The base of a robot arm ends in a flat, round rim. A small plate at its front marks the forward direction for whoever sets the arm up.

- Rim: flat between radius 108, where the turning shoulder begins, and radius 125
- Two M3 threads in the rim, 117 mm forward of the axis and 9 mm to each side
- Button-head screws, heads 1.65 mm high
- At either end of its travel, a lug on the shoulder reaches over this place, 6 mm above the rim
- No load; wiped with wet cloths
- Painted like the arm
- 800 a year

Only the lug above and the narrow rim limit this plate. It is 10 mm wide and 30 mm long, from 112 to 122 mm off the axis, so it stays clear of the shoulder's edge at 108. Its corners, rounded to 2 mm, stay inside the rim's 125 mm.

With 2 mm of sheet and a 1.65 mm head, the stack is 3.65 mm high, and the lug passes 2.35 mm above it. Two clearance holes of 3.4 mm match the threads.

A flat outline with two holes needs no tool of its own: it is laser-cut from 5052 aluminium, deburred and painted. The alloy doesn't rust where a cloth wears the paint off an edge.

The model, in CadQuery:

```python
"""Rim plate."""

import cadquery as cq


def grid(us, vs):
    return [(u, v) for u in us for v in vs]


CLEAR = {3: 3.4, 4: 4.5, 5: 5.5, 6: 6.6, 8: 9}
RIM_PLATE_SCREWS = grid((117,), (-9, 9))
THIN_LID_T = 2

thickness = THIN_LID_T

result = (
    cq.Workplane("XY")
    .moveTo(117, 0)
    .rect(10, 30)
    .extrude(thickness)
    .edges("|Z")
    .fillet(2)
    .cut(cq.Workplane("XY").pushPoints(RIM_PLATE_SCREWS).circle(CLEAR[3] / 2).extrude(thickness))
)
```
